- Job: the fixed pivot on which a flat hold-down clip turns, on top of an aluminium printing bed.
- It stands on the bed over an M3 tapped hole. An M3 screw through it, with a washer 7 mm across, clamps it with about 1.5 kN.
- The clip is 0.6 mm thick with a 5.1 mm hole. It lies directly under the washer, turns by hand, and must be able to tilt 12°.
- A coil spring round the post stands on the bed and pushes the clip up against the washer. It is 5.4 mm inside and 9 mm long when free, with a rate of 3.1 N/mm. It should push with about 5 N.
- Wet gels and disinfectant.
- 600 needed each year.

The spring sets the height. For 5 N it must be squeezed 1.6 mm, to 7.4 mm; with the 0.6 mm clip above it the post comes to 8 mm. The washer then clamps on the post and leaves the clip free to turn.

The diameter is 4.8 mm. In the clip's 5.1 mm hole that leaves 0.3 mm of play, enough for a 0.6 mm sheet to tilt 12° without binding, and the spring clears it by 0.3 mm a side.

A 3.2 mm bore passes the M3 screw. The ring that remains has 10 mm² of section, so 1.5 kN presses it with 150 MPa. That rules out a plastic bush. The post is specified in free-cutting stainless 303, which carries the load and turns fast, but its sulphur lets salt and chlorine pit it, so it misses the need to stand wet gels and disinfectant. The material must change to stainless 316: it carries the load too, as it yields only at 200 MPa or more, and it stands up to salty gel and to disinfectant that is wiped off. The post is turned, drilled and parted off from bar. Both ends are faced square, as the post also sets how level the clip lies.

The model, in CadQuery:

```python
"""Clip post."""

import cadquery as cq

CLIP_POST_D = 4.8
CLIP_POST_H = 8

bush = (
    cq.Workplane("XY")
    .circle(CLIP_POST_D / 2)
    .circle(1.6)
    .extrude(CLIP_POST_H)
)

result = bush
```
